In a robot joint's safety brake, a steel ratchet is pressed by a 390 N spring against a disc that turns with the motor shaft. When the ratchet is caught, it must slip dry at about 3.3 N m, half of it at this disc and half at the spring. The shaft is 35.01 mm across. The disc fills 3 mm between a ball bearing's inner ring, 38.8 mm across, and a nut that clamps it with a hub 36.2 mm across; the ratchet has a 36.6 mm bore. A fixed lip of 51 mm bore surrounds the disc. Two per robot, 100 a year.

Dry sliding against hard steel calls for a metal that doesn't seize, so I choose phosphor bronze, turned from hollow bar.

The bore is 35.05 mm, an easy slide over the shaft. The outside is 49.8 mm, which leaves 0.6 mm all round to the fixed lip. The ratchet therefore rubs between 36.6 and 49.8 mm, at a mean radius of 21.6 mm. With a friction of 0.2 that gives 390 x 0.2 x 0.0216 = 1.7 N m, the half that is asked. The pressure is only 390 N / 896 mm² = 0.44 MPa.

On the bearing's side, a narrow ring up to 38.5 mm across touches the inner race. Beyond it the face is cut back 0.5 mm, so the disc can't rub on the bearing's seal or outer ring. Total thickness is 3 mm.

CAD program (CadQuery, mm):

```python
"""Large brake friction disc."""

import cadquery as cq

FIT = 0.04

bearing = ("6907", 35, 55, 10)  # name, bore, outside, width
lip_r = bearing[2] / 2 - 2


def friction_disc_profile():
    """The collar clamps it on the rear bearing's inner ring, and the ratchet lies on it dry."""
    bore, outer, high = (bearing[1] + 0.01 + FIT) / 2, lip_r - 0.6, 6 - 3
    return [(bore + 0.3, 0), (bore + 1.7, 0), (bore + 1.7, 0.5), (outer, 0.5), (outer, high), (bore, high), (bore, 0.3)]


result = (
    cq.Workplane("XZ")
    .polyline(friction_disc_profile())
    .close()
    .revolve(360, (0, 0, 0), (0, 1, 0))
)
```
